- Swivel of an adjustable coolant nozzle; it keeps its aim by friction and seals 20 bar. Datum: its own centre; plus toward the jet.
- Behind: a conical seat, 30 degrees a side, mouth 8.4, that a 9 mm sphere touches 2.25 behind the centre.
- In front: a clamping cone, 20 degrees a side, in a nut with a 9.1 bore, narrowing to an 8 mm mouth at +2.2.
- Must tilt 20 degrees every way and stay tight on both cones.
- Carries a stainless tube, 6 outside and 3 inside, soft soldered in.
- Setters push the tube by hand to aim it.
- 1,000 needed each year.

Both cones call for a 9 mm sphere. The question is how much of it may be cut away. The rear cone touches at 60 degrees from the axis. A flat 3.6 behind the centre has its edge at 37 degrees, so at full tilt it reaches 57 and the seal stays on the sphere. In front, the contact is at 70 degrees; a flat at +3 has its edge at 48, or 68 when tilted.

The tube's socket is 6.05 in diameter and 5 deep, leaving a thin gap for solder. It is long enough to carry the bending, so the solder only has to seal and to keep the tube from being pushed out. At 20 bar that push is at most 57 N, or 0.6 N/mm² over the joint, which soft solder bears. A 3 mm hole continues through the last 1.6 mm. The price is a rim only 0.3 mm thick at the front flat.

Brass turns and solders easily. The outside is chromed against wear, and the bores are masked for the solder.

CAD program (build123d, mm):

```python
"""Nozzle ball."""

from build123d import *

BALL_D = 9
BALL_FLAT = 3
BALL_BACK, BALL_HOLE, BALL_GRIP = 3.6, 6.05, 5  # the sphere covers the seat at full tilt
TUBE_BORE = 3
ON_BASE = (Align.CENTER, Align.CENTER, Align.MIN)

with BuildPart() as ball:
    Sphere(BALL_D / 2)
    with Locations((0, 0, -BALL_BACK)):
        Cylinder(BALL_D, BALL_BACK + BALL_FLAT, align=ON_BASE, mode=Mode.INTERSECT)
    with Locations((0, 0, BALL_FLAT)):
        CounterBoreHole(TUBE_BORE / 2, BALL_HOLE / 2, BALL_GRIP)

result = ball.part
```
